The base of a linear positioning table; it carries the guides and ties both end pieces together. Datum: idler-end face, middle plane, mounting plane (mm).

- Length between the end pieces: 810.
- Machine base: M5 screws from below at y ±36, x 27.5, 112.5, 405, 697.5, 782.5.
- Two guide rails, 15 wide, 760 long, at y ±40, underside at z 28, from x 48; M4 screws every 60 from x 78. They must run parallel; height error over the travel below 0.1.
- End pieces: M5 at y ±45, z 7 and 23; 4 mm dowels at y ±35, z 15.
- Belt tensioner from x 3 to 42, on z 28, locked by M5 at x 26, y ±47; it slides 3 either way, and between the rail seats it reaches out to y ±29 and, with its screw heads, down to z 17.
- Between the rails: pulley flanges down to z 15; sensor feet on z 13, out to y 29, with M3 screws at y 19.5, x 67.5, 75.5, 678.5, 686.5, 748.5, 756.5; three 2 mm leads along the bed to the drive end, the one from the idler-end sensor under four clips on z 13, out to y 29, with M3 screws at y 19.5, x 210, 330, 450, 570.
- Side covers: inner faces at y ±58.5, lower edge z 18.5, M3 screws at z 23.5, x 73, 372, 750 on the −y side and 65, 443, 742 on the +y side.
- Load: 310 N down on one rail, 133 N up on the other.
- 300 a year; low mass.

The section is the same over 810 mm, and 300 a year repay a die, so the bed is extruded in 6061-T6. Base, rail seats and ends are then milled, because the extruded surface does not give the 0.1 mm. It weighs about 5.3 kg.

The channel is 59 mm wide with its floor at z 13, which clears the sensor feet by 0.5 mm and the flanges by 2 mm. Each corner of the floor has a 6 × 6 mm groove, and one of them takes the three leads.

Shoulders 3 mm high stand inside the rail seats. One rail lies against its shoulder. The other has 0.5 mm of room, so it can be set parallel to the first. The shoulders are milled off over the first 48 mm, where the tensioner slides.

The M5 threads from below are 10 mm deep and lie in line with the rail seats, where the metal is 28 mm thick. The side covers' threads start in the floor of a shallow groove.

The part in CadQuery (millimetres):

```python
"""Bed. The solid starts at the brief's datum; RAIL_X, MOUNT_XS and the other places along the table count from the outer face of the idler-end piece, PLATE_T before it."""

import math
import cadquery as cq

SIDES = (-1, 1)
PITCH = {2: 0.4, 3: 0.5, 4: 0.7, 5: 0.8}  # ISO metric coarse threads
TAP_DRILL = {3: 2.5, 4: 3.3, 5: 4.2}
RUN_OUT = 2  # pitches drilled past a blind thread
DRILL_POINT = 140
SHEET = 1.5
WIDTH = 120
STROKE = 600
TRAVEL_FROM = 80  # the slide's edge where the stroke begins
BODY_Y = WIDTH / 2 - SHEET  # the faces that the side covers lie on
IDLER_X = 40
PLATE_T, BED_L = 10, 810
RAIL_Y = 40
RAIL_W = 15
RAIL_X = 58
RAIL_END = 30
RAIL_PITCH = 60
RAIL_HOLES = 13
RAIL_SCREW_DEEP = 9
RAIL_XS = [RAIL_X + RAIL_END + k * RAIL_PITCH for k in range(RAIL_HOLES)]
FOOT_Y, FOOT_Z = 62, 18
SEAT_Z = 28
CHANNEL_Y, FLOOR_Z = 29.5, 13
SHOULDER_H, FOLLOWER_GAP = 3, 0.5  # the rail at -y lies against its shoulder, the one at +y is set parallel to it
SHOULDER_YS = (RAIL_Y - RAIL_W / 2, RAIL_Y - RAIL_W / 2 - FOLLOWER_GAP)
DUCT_W, DUCT_D = 6, 6  # groove for the sensor leads
SIDE_GROOVE_Z, SIDE_GROOVE_W, SIDE_GROOVE_D = 23.5, 3.4, 2  # the side covers' threads are tapped in its floor
PROFILE_R = 0.5
MOUNT_XS, MOUNT_Y, MOUNT_DEEP = (37.5, 122.5, 415, 707.5, 792.5), 36, 10  # ten M5 from below
END_SCREWS = [(s * 45, z) for s in SIDES for z in (7, 23)]  # y and z of the four M5 at each end
END_SCREW_DEEP = 9.3
DOWEL_D = 4
DOWEL_IN_BED = 7
DOWEL_PRESS_D = DOWEL_D - 0.02
DOWEL_PILOT, DOWEL_LEAD = 3.8, 0.3
DOWELS = [(s * 35, 15) for s in SIDES]
SLIDE_L = 120
COVER_L = 835
SIDE_SCREW_XS = (83, 382, 760)
SIDE_SCREWS = [(x, -1) for x in SIDE_SCREW_XS] + [(COVER_L - x, 1) for x in SIDE_SCREW_XS[::-1]]  # x and side
LOCK_X, LOCK_Y, LOCK_DEEP = -4, 47, 10.5
M3_DEEP = 7.5
SENSOR_T = 6
FLAG_L = 80
LIMIT_MARGIN = 0.5  # the limits trip just outside the stroke; from full speed the buyer's controller brakes by its own count
LIMIT_XS = (TRAVEL_FROM + (SLIDE_L - FLAG_L) / 2 - LIMIT_MARGIN, TRAVEL_FROM + STROKE + (SLIDE_L + FLAG_L) / 2 + LIMIT_MARGIN)
ORIGIN_FROM_LIMIT, PRE_ORIGIN_FROM_ORIGIN = 20, 50
SENSOR_XS = (LIMIT_XS[0], LIMIT_XS[1] - ORIGIN_FROM_LIMIT - PRE_ORIGIN_FROM_ORIGIN, LIMIT_XS[1])
STAND_SCREWS = (11, 19)
FLOOR_SCREW_Y = 19.5
STAND_XS = [x - SENSOR_T / 2 for x in SENSOR_XS]
CLIP_XS = (220, 340, 460, 580)
FLOOR_SCREW_XS = [x - back for x in STAND_XS for back in STAND_SCREWS]
UP = (0, 0, 1)
DOWN = (0, 0, -1)
BACK = (-1, 0, 0)
AHEAD = (1, 0, 0)


def facing(point, out):
    """A place whose z axis points along out."""
    return cq.Plane(origin=point, normal=out).location


def turned(outline):
    """A solid of revolution about z, from (radius, z) points."""
    return cq.Workplane("XZ").polyline(outline).close().revolve(360, (0, 0, 0), (0, 1, 0))


def point_of(d):
    return d / 2 / math.tan(math.radians(DRILL_POINT / 2))


def drill_depth(size, deep):
    return deep + RUN_OUT * PITCH[size]


def tapped_hole(size, deep):
    core, floor = TAP_DRILL[size], drill_depth(size, deep)
    return turned([(0, 0), (size / 2, 0), (size / 2, -deep), (core / 2, -deep), (core / 2, -floor), (0, -floor - point_of(core))])


def dowel_hole(d, deep):
    """Reamed, with a lead-in and the pilot drill's end below."""
    return turned([(0, 0), (d / 2 + DOWEL_LEAD, 0), (d / 2, -DOWEL_LEAD), (d / 2, -deep),
                   (DOWEL_PILOT / 2, -deep), (0, -deep - point_of(DOWEL_PILOT))])


def sink(body, hole, out, points):
    """Cuts a hole at each point, in a face that looks along out."""
    return body.cut(cq.Compound.makeCompound([hole.val().moved(facing(point, out)) for point in points]))


def bed_outline(seat=SEAT_Z, base=0, shoulders=SHOULDER_YS):
    """The bed's section as (y, z, corner radius); the machined faces lie where the arguments say."""
    floor, low, high, r = BODY_Y - SIDE_GROOVE_D, SIDE_GROOVE_Z - SIDE_GROOVE_W / 2, SIDE_GROOVE_Z + SIDE_GROOVE_W / 2, PROFILE_R

    def half(shoulder):
        return [(FOOT_Y, base, 0), (FOOT_Y, FOOT_Z, r), (BODY_Y, FOOT_Z, 0), (BODY_Y, low, r), (floor, low, 0), (floor, high, 0), (BODY_Y, high, r),
                (BODY_Y, seat, 0), (shoulder, seat, 0), (shoulder, SEAT_Z + SHOULDER_H, 0),
                (CHANNEL_Y, SEAT_Z + SHOULDER_H, r), (CHANNEL_Y, FLOOR_Z - DUCT_D, r), (CHANNEL_Y - DUCT_W, FLOOR_Z - DUCT_D, r), (CHANNEL_Y - DUCT_W, FLOOR_Z, r)]
    return half(shoulders[1]) + [(-y, z, r) for y, z, r in half(shoulders[0])[::-1]]


def bed_holes():
    """Thread, depth and places of the tapped holes in the bed's top, from its idler end."""
    return [(4, RAIL_SCREW_DEEP, [(x - PLATE_T, s * RAIL_Y, SEAT_Z) for s in SIDES for x in RAIL_XS[::-s]]),
            (5, LOCK_DEEP, [(IDLER_X + LOCK_X - PLATE_T, s * LOCK_Y, SEAT_Z) for s in SIDES]),
            (3, M3_DEEP, [(x - PLATE_T, FLOOR_SCREW_Y, FLOOR_Z) for x in sorted([*FLOOR_SCREW_XS, *CLIP_XS])])]


def bed_side_holes(side):
    """The places of a side cover's threads, from the bed's idler end."""
    return [(x - PLATE_T, s * (BODY_Y - SIDE_GROOVE_D), SIDE_GROOVE_Z) for x, s in SIDE_SCREWS if s == side]


outline = bed_outline()
rounded = {(round(y, 3), round(z, 3)) for y, z, r in outline if r}
bed = (
    cq.Workplane("YZ")
    .polyline([(y, z) for y, z, _ in outline])
    .close()
    .extrude(BED_L)
    .edges("|X")
    .filter(lambda e: (round(e.Center().y, 3), round(e.Center().z, 3)) in rounded)
    .fillet(PROFILE_R)
)

# the shoulders are cut away under the tension fork
bed = bed.cut(
    cq.Workplane("XY", origin=(0, 0, SEAT_Z))
    .box(RAIL_X - PLATE_T, 2 * BODY_Y, SHOULDER_H, centered=(False, True, False))
)

for size, deep, places in bed_holes():
    bed = sink(bed, tapped_hole(size, deep), UP, places)
bed = sink(bed, tapped_hole(5, MOUNT_DEEP), DOWN, [(x - PLATE_T, s * MOUNT_Y, 0) for x in MOUNT_XS for s in SIDES])
for s in SIDES:
    bed = sink(bed, tapped_hole(3, M3_DEEP), (0, s, 0), bed_side_holes(s))
for x, out in ((0, BACK), (BED_L, AHEAD)):
    bed = sink(bed, tapped_hole(5, END_SCREW_DEEP), out, [(x, y, z) for y, z in END_SCREWS])
    bed = sink(bed, dowel_hole(DOWEL_PRESS_D, DOWEL_IN_BED), out, [(x, y, z) for y, z in DOWELS])

result = bed
```
